A survey drone measures its airspeed through a brass tube, 3 mm across and 48 mm long, which lies on the centreline 9 mm below the seam of hull and cover, from 25 mm ahead of the nose datum to 23 mm behind it. This part holds the tube inside the hull's curved nose, whose 1 mm skin has its outside 2 mm behind the datum at the seam and 10 mm behind it 13 mm lower down; the cover's nose continues the same curve upward. A hand may knock the tube's tip sideways with 10 N, the tube's last 6 mm must stay free for a hose, and 150 are needed a year for outdoor use from −20 to +40 °C.

The tube needs a long, straight grip behind a skin that curves both ways. I sinter the block in PA12, so its front can copy the skin with 0.2 mm left for glue, and no tool has to be made for 150 pieces.

It is 14 mm wide and ends 15 mm behind the datum, which leaves 8 mm of tube for the hose. The bore is 3.2 mm, for a glue line of 0.1 mm all round. At the tube's height the grip is about 9 mm long. The knock acts 35 mm from its middle: 350 N mm, or roughly 9 MPa at the ends of the bore, well inside what the nylon bears.

The block reaches from 4 mm below the tube's axis to 5 mm above the seam, where it stays 0.2 mm clear of the cover's skin.

The part in build123d (millimetres):

```python
"""Nose block. Holds the pitot tube. y runs aft from the nose datum, and z up from 117 mm below the seam."""

import functools
from build123d import *

LEFT, RIGHT = 1, -1
CHORD_STATIONS = (0, 0.08, 0.25, 0.5, 0.78, 1)
BODY_ROWS = [
    (0, 2, 483, 116.5, (104, 93, 72, 72, 80, 95), (132, 175, 196, 192, 173, 140)),
    (22, 3, 484, 116.5, (105, 94, 72, 73, 82, 96), (131, 174, 195, 191, 172, 139)),
    (40, 9, 471, 116.5, (106, 94, 73, 77, 92, 115), (130, 172, 194, 187, 165, 119)),
    (62, 29, 463, 116.5, (107, 93, 77, 86, 102, 115), (129, 166, 186, 173, 147, 119)),
    (84, 58, 455, 116.5, (109, 97, 90, 97, 106, 115), (127, 154, 166, 154, 136, 119)),
    (104, 90, 448, 117, (111, 104, 100, 101, 108, 115), (124, 140, 150, 143, 130, 119)),
    (124, 122, 444, 117, (113, 108, 103, 103, 108, 115), (122, 136, 145, 139, 127, 119)),
]
WING_ROWS = [
    (150, 150, 457, 118, 116.5, 11.5, 22),
    (190, 181, 470, 118.5, 117.5, 11, 16),
    (240, 215, 487, 119, 118.5, 10.5, 13.5),
    (310, 246, 510, 119.5, 119.5, 10.5, 12.5),
    (390, 280, 536, 120, 120, 10.5, 11.5),
    (470, 315, 562, 120.5, 121, 9.5, 10.5),
    (540, 344, 585, 121, 122, 9, 10),
    (585, 367, 600, 122, 123, 8.5, 9),
    (620, 399, 612, 123.5, 124, 8, 7.5),
    (650, 442, 621, 125.5, 126, 7, 6.5),
    (673, 494, 621, 130, 130, 4.5, 4.5),
    (686, 544, 610, 133, 133, 3, 3),
    (690, 574, 597, 135, 135, 2, 2),
]
AIRFOIL_BELOW = (0.4, 0.85, 1.05, 1.02, 0.85, 0)
AIRFOIL_ABOVE = (0.28, 0.77, 0.93, 0.59, 0.18, 0)  # reflexed, so that the aircraft cruises with its elevons near neutral
WING_EDGE = 3  # thickness of the trailing edge
TAIL_U = 12
BODY_STATIONS = [k / 2 for k in range(15)]
SEAM_Z = 117
WALL = 1
BOND = 0.2  # glue line, and the play of sintered pieces
PITOT_D = 3
PITOT_Z = 108


def faired(points, s):
    """The point at s of the cubic B-spline that these points control; it starts at the first and ends at the last."""
    k = max(min(int(s), len(points) - 2), 0)
    t = s - k
    padded = [[2 * a - b for a, b in zip(*points[:2])], *points, [2 * b - a for a, b in zip(*points[-2:])]]
    weights = ((1 - t) ** 3, 3 * t**3 - 6 * t**2 + 4, -3 * t**3 + 3 * t**2 + 3 * t + 1, t**3)
    return tuple(sum(v * w for v, w in zip(values, weights)) / 6 for values in zip(*padded[k:k + 4]))


@functools.cache
def loft_net():
    """Control points of the half span, one list for each place round the section: lower trailing edge, nose, upper trailing edge."""
    rows = list(BODY_ROWS)
    for x, front, rear, z_front, z_rear, below, above in WING_ROWS:
        low = [z_front + (z_rear - z_front - WING_EDGE / 2) * t - below * f for t, f in zip(CHORD_STATIONS, AIRFOIL_BELOW)]
        high = [z_front + (z_rear - z_front + WING_EDGE / 2) * t + above * f for t, f in zip(CHORD_STATIONS, AIRFOIL_ABOVE)]
        rows.append((x, front, rear, z_front, low, high))
    rows = [(-row[0], *row[1:]) for row in rows[2:0:-1]] + rows
    shares = (*CHORD_STATIONS[::-1], 0, *CHORD_STATIONS)
    return list(zip(*([(x, front + (rear - front) * t, z) for t, z in zip(shares, (*low[::-1], nose, *high))] for x, front, rear, nose, low, high in rows)))


@functools.cache
def rib_line(s):
    return [faired(line, s + 2) for line in loft_net()]


def skin(s, u):
    """The point of the skin at row s and place u round the section, and the outward normal there."""
    at = lambda ds, du: Vector(faired(rib_line(s + ds), u + du))
    return at(0, 0), (at(0.01, 0) - at(-0.01, 0)).cross(at(0, 0.01) - at(0, -0.01)).normalized()


def inner_point(s, u, depth):
    """The point that lies depth inside the skin, in the plane of its row."""
    point, normal = skin(s, u)
    across = Vector(0, normal.Y, normal.Z)
    return point - across * (depth / across.length**2)


def skin_section(s, depth=0, side=LEFT):
    """The section at row s, depth inside the skin. An inner one runs out past the trailing edge, and leaves the shell open there."""
    places = [k / 2 for k in range(2 * TAIL_U + 1)]
    if depth:
        places[0], places[-1] = -0.02, TAIL_U + 0.02
    points = [flipped(inner_point(s, u, depth), side) for u in places]
    return Wire([Edge.make_spline(points, parameters=places), Edge.make_line(points[-1], points[0])])


@functools.cache
def body_loft(depth=0):
    return Solid.make_loft([skin_section(s, depth, RIGHT) for s in BODY_STATIONS[:0:-1]] + [skin_section(s, depth) for s in BODY_STATIONS])


def room(lift=0):
    """What bonded pieces may fill inside the shells."""
    return body_loft(WALL + BOND).moved(Pos(0, 0, lift))


def flipped(vector, side):
    x, y, z = Vector(vector)
    return Vector(side * x, y, z)


def block(x, y, z, mode=Mode.ADD):
    """Adds or cuts a box between two values on each axis."""
    add(Solid.make_box(*(abs(b - a) for a, b in (x, y, z)), Plane((min(x), min(y), min(z)))), mode=mode)


def about(middle, width):
    return middle - width / 2, middle + width / 2


AFT = Vector(0, 1, 0)

with BuildPart() as nose:
    block(about(0, 14), (0, 15), (PITOT_Z - 4, SEAM_Z + 5))
    add(room(), mode=Mode.INTERSECT)
    with Locations(Plane((0, 0, PITOT_Z), z_dir=AFT)):
        Cylinder(PITOT_D / 2 + BOND / 2, 40, mode=Mode.SUBTRACT)

result = nose.part
```
